- Job: closes the right flank of an unmanned cargo vehicle's hull, from a seam behind the front axle to the tail, and carries lashing rails and a sensor arch.
- Datum: vehicle's middle, at the deck's underside; "out" is from the centre line.
- Deck edge: 494 out, height 0, to 522 behind the middle.
- Floor edge: 450 out, 145 below, 210 ahead to 210 behind. From there the floor slopes up to the deck edge at 350 ahead and behind, passing 494 out at 75 below and 278 ahead and behind.
- Front seam: 350 ahead. Tail corner: 660 behind at 494 out, its lower edge 22 up; from there the tail slants in to 740 behind at 400 out.
- Rim: 138 up. Rail posts, 20 mm square, stand on it 440 out, at 160 ahead and 150 and 460 behind. The middle of the rail on them is 190 up.
- Arch foot: four M8 bolts, 365 and 590 behind, 48 and 105 up.
- The rear wheel works under the deck from 350 behind: nothing may hang there.
- Load: 1 kN sideways on a post. Mud, stones, water.
- 200 a year.

The flank must join deck, floor and tail, and offer a flat shelf for the posts. One folded sheet does all of it, so no seam runs along the rim. At 200 a year laser and press brake need no tool of their own, and S235 welds easily in a field workshop.

I take 1.5 mm sheet with three bends at 4 mm inside radius. The wall stands 494 mm out. At the top it leans in over a narrow shoulder, from 124 to 138 mm up, and ends in a flat shelf from 472 to 425 mm out. That leaves 5 mm of shelf inside the 20 mm posts. The two upper bends also stiffen the free edge against the straps' pull.

By itself the shelf is too weak for the posts' side load. 1 kN at the rail, 50 mm above the shelf, is 50 N m, and 100 mm of shelf yields at 235 x 100 x 1.5² / 6 = 8.8 N m. The rail takes a share, but as a 20 x 20 x 1.5 tube over the 1042 mm between the bulkheads it is itself at its yield under 1 kN. So each post has a 3 mm web under it, 69 mm wide from the wall to the shelf's edge, welded to shelf and wall on the bench and to the 2 mm deck once the flank stands. If it ended at the post's inner face, the 20 mm under the post would yield at 235 x 3 x 20² / 6 = 47 N m; with the 5 mm beyond it that is 73 N m. Two of its corners are cut off, clear of the bends and of the deck's weld.

The web is 136 mm high and turns the 50 N m into 0.37 kN on shelf and deck, each pushed edge-on. The shelf then takes 1.37 kN, which at the post 150 behind is at most 327 N m between the bulkheads. With the shoulder and the top 40 mm of the wall it has a section modulus of 1860 mm³ that way, and yields at 437 N m without the rail's help.

Below the deck a fourth facet leans in to the floor's edge at 450 mm. The lower outline follows the floor's slopes and then the deck, so the wheel's space stays open. Four 9 mm holes take the arch's M8 bolts.

CAD program (CadQuery, mm):

```python
"""Right side. z = 0 is the ground, 690 below the brief's datum; x points to the vehicle's left and y to its tail."""

import math
import cadquery as cq

SKIN = 1.5
HALF, RIM_Z, SHOULDER_Z, SHOULDER_X, LEDGE_X = 494, 828, 814, 472, 425
DECK_Z = 690
BULKHEAD_Y = 522
WHEEL_ARCH_Y, KNEE_Z = 350, 615
FLOOR_X, FLOOR_Y, FLOOR_Z = 450, 210, 545
SLOPE = (WHEEL_ARCH_Y - FLOOR_Y) / (DECK_Z - FLOOR_Z)
KNEE_Y = FLOOR_Y + (KNEE_Z - FLOOR_Z) * SLOPE
TAIL_X, TAIL_Y, TAIL_CORNER_Y, TAIL_Z = 400, 740, 660, 712
FOOT_BOLTS = [(y, z) for y in (365, 590) for z in (738, 795)]
POSTS_Y, POST_WEB, PLATE = (-160, 150, 460), 3, 2  # the rail posts, the webs under them, and the deck's thickness


def normal_of(points):
    return sum((a.cross(b) for a, b in zip(points, points[1:] + points[:1])), cq.Vector()).normalized()


def folded(facets, t, side, r=0):
    """Sheet of thickness t on flat facets, bent at an inside radius r (else t) along each edge that two of them share. side: the way the metal lies from the first facet."""
    facets = [[cq.Vector(p) for p in f] for f in facets]
    if normal_of(facets[0]).dot(cq.Vector(side)) < 0:
        facets[0].reverse()
    index = lambda f, p: next((k for k, q in enumerate(f) if (p - q).Length < 1e-6), None)
    back, bends = [[0] * len(f) for f in facets], []
    for j, child in enumerate(facets[1:], 1):
        i, a = next((i, a) for i, f in enumerate(facets[:j]) for a in range(len(f)) if None not in (index(child, f[a - 1]), index(child, f[a])))
        p, q = facets[i][a - 1], facets[i][a]
        if (child[index(child, p) - 1] - q).Length > 1e-6:
            child.reverse()
        n, m = normal_of(facets[i]), normal_of(child)
        convex = n.cross(m).dot(q - p) > 0
        angle, radius = n.getAngle(m), (r or t) + (0 if convex else t)
        back[i][a] = back[j][index(child, p)] = radius * math.tan(angle / 2)
        bends.append((i, a, j, index(child, p), (q - p).normalized(), math.degrees(angle), radius if convex else -radius))
    flats = []
    for f, cut in zip(facets, back):
        n, flat = normal_of(f), []
        for k, p in enumerate(f):
            u, v = (p - f[k - 1]).normalized(), (f[(k + 1) % len(f)] - p).normalized()
            flat.append(p + (v * cut[k] - u * cut[(k + 1) % len(f)]) * (1 / u.cross(v).dot(n)))
        flats.append(flat)
    sheet = cq.Workplane()
    for flat in flats:
        outline = cq.Wire.makePolygon(flat, close=True)
        sheet = sheet.union(cq.Workplane(obj=cq.Solid.extrudeLinear(outline, [], normal_of(flat) * t)))
    for i, a, j, b, way, angle, radius in bends:
        start, n = flats[i][a - 1], normal_of(flats[i])
        low = max(0, (flats[j][b] - start).dot(way))
        high = min((flats[i][a] - start).dot(way), (flats[j][b - 1] - start).dot(way))
        bend = (
            cq.Workplane(cq.Plane(origin=start + way * low, xDir=way, normal=way.cross(n)))
            .rect(high - low, t, centered=False)
            .revolve(angle, (0, -radius, 0), (1 if radius > 0 else -1, -radius, 0))
        )
        sheet = sheet.union(bend)
    return sheet


def tail(x, z):
    """The point at x and z on the tail's corner."""
    return (x, TAIL_CORNER_Y + (HALF - x) * (TAIL_Y - TAIL_CORNER_Y) / (HALF - TAIL_X), z)


def side_facets(front, rear, *foot):
    """Wall, shoulder and ledge of a length of the hull's side; front and rear give the point of that end at x and z."""
    shoulder, rim, ledge = [[front(x, z), rear(x, z)] for x, z in ((HALF, SHOULDER_Z), (SHOULDER_X, RIM_Z), (LEDGE_X, RIM_Z))]
    return [[*shoulder, *foot], shoulder + rim[::-1], rim + ledge[::-1]]


def make_left_side():
    seam = lambda x, z: (x, -WHEEL_ARCH_Y, z)
    knee = [(HALF, KNEE_Y, KNEE_Z), (HALF, -KNEE_Y, KNEE_Z)]
    facets = side_facets(seam, tail, tail(HALF, TAIL_Z), (HALF, BULKHEAD_Y, DECK_Z), (HALF, WHEEL_ARCH_Y, DECK_Z), *knee, seam(HALF, DECK_Z))
    side = folded([*facets, knee + [(FLOOR_X, -FLOOR_Y, FLOOR_Z), (FLOOR_X, FLOOR_Y, FLOOR_Z)]], SKIN, (1, 0, 0), r=4)
    side = side.cut(cq.Workplane("YZ", origin=(HALF, 0, 0)).pushPoints(FOOT_BOLTS).circle(4.5).extrude(SKIN))
    foot = DECK_Z + PLATE
    for y in POSTS_Y:  # a web under each post, its corners clear of the deck's weld and of the bends
        web = (
            cq.Workplane("XZ", origin=(0, y, 0))
            .polyline([(LEDGE_X, foot), (HALF - 10, foot), (HALF, foot + 10), (HALF, SHOULDER_Z - 6), (SHOULDER_X - 6, RIM_Z), (LEDGE_X, RIM_Z)])
            .close()
            .extrude(POST_WEB / 2, both=True)
        )
        side = side.union(web)
    return side


result = make_left_side().mirror("YZ")
```
